- A robot's axles are linked by roller chains inside its hull. This part holds an idler roller against one run and takes up wear, to a total of two pitches (31.75 mm).
- Chain: 15.875 mm pitch, rollers 10.16 mm, on two 23-tooth sprockets (pitch radius 58.3 mm) with centres 468.3 mm apart.
- Hull side: a 20.5 mm hole midway between the axles, 39.4 mm off their centre line toward the run. An M20 x 1.5 stud passes it and is pulled from outside with 200 N m.
- Idler: 38 mm across where it touches the chain, on a pin with a 16 mm end.
- The chain runs 21.5 mm from the hull's inner face at one place and 51.5 mm at the other; one part should suit both.
- Worst pull in the chain: 6.7 kN, in either direction.
- Adjusted from outside; greasy, sometimes damp.
- 120 a year.

A crank turned by its own stud can be set from outside the hull. To touch a straight chain, the roller's axis must stand 58.3 + 5.1 + 19 = 82.4 mm off the axle line. The stud is at 39.4 mm, so the throw is 43 mm. Half a turn moves the roller 86 mm, which takes up about two pitches.

The crank is laser-cut from 10 mm S500MC, which also takes the weld of the roller's pin. Only the pin's length differs between the two chain planes. The 56 mm disc round the stud is the friction face: 50 kN of clamping holds roughly 150 N m, against 140 N m from the chain at the worst angle.

The weak case is a fully taken-up chain at peak pull on the long pin. The chain then leans 21.5 degrees on each side of the roller and presses it with 2 x 6.7 x sin 21.5° = 4.9 kN. At 46 mm this bends and squeezes the 38 x 10 mm section to about 370 MPa. That is over the 355 MPa at which S355 yields, so the crank is made of S500MC: it yields at 500 MPa, which leaves a factor of 1.35, and is laser-cut and welded in the same way.

The part in CadQuery (millimetres):

```python
"""Chain tensioner.

The origin is the stud's axis on the hull's inner face; X points to the roller's pin and Z into the hull.
The 20 mm bore is drawn without its M20 x 1.5 thread, which holds the stud.
The plate is S500MC: S355 would yield under the long pin.
"""

import math
import cadquery as cq

TENSIONER_THROW, TENSIONER_DISC, TENSIONER_EYE, TENSIONER_WEB = 43, 56, 32, 10
TENSIONER_STUD_D = 20
ROLLER_BUSH_BORE = 16

disc, eye = TENSIONER_DISC / 2, TENSIONER_EYE / 2
touch = math.acos((disc - eye) / TENSIONER_THROW)
tx, ty = math.cos(touch), math.sin(touch)

crank = (
    cq.Workplane("XY")
    .moveTo(disc * tx, disc * ty)
    .threePointArc((-disc, 0), (disc * tx, -disc * ty))
    .lineTo(TENSIONER_THROW + eye * tx, -eye * ty)
    .threePointArc((TENSIONER_THROW + eye, 0), (TENSIONER_THROW + eye * tx, eye * ty))
    .close()
    .extrude(TENSIONER_WEB)
    .faces(">Z")
    .workplane(origin=(0, 0, 0))
    .pushPoints([(0, 0)])
    .hole(TENSIONER_STUD_D)
    .pushPoints([(TENSIONER_THROW, 0)])
    .hole(ROLLER_BUSH_BORE)
)

result = crank
```
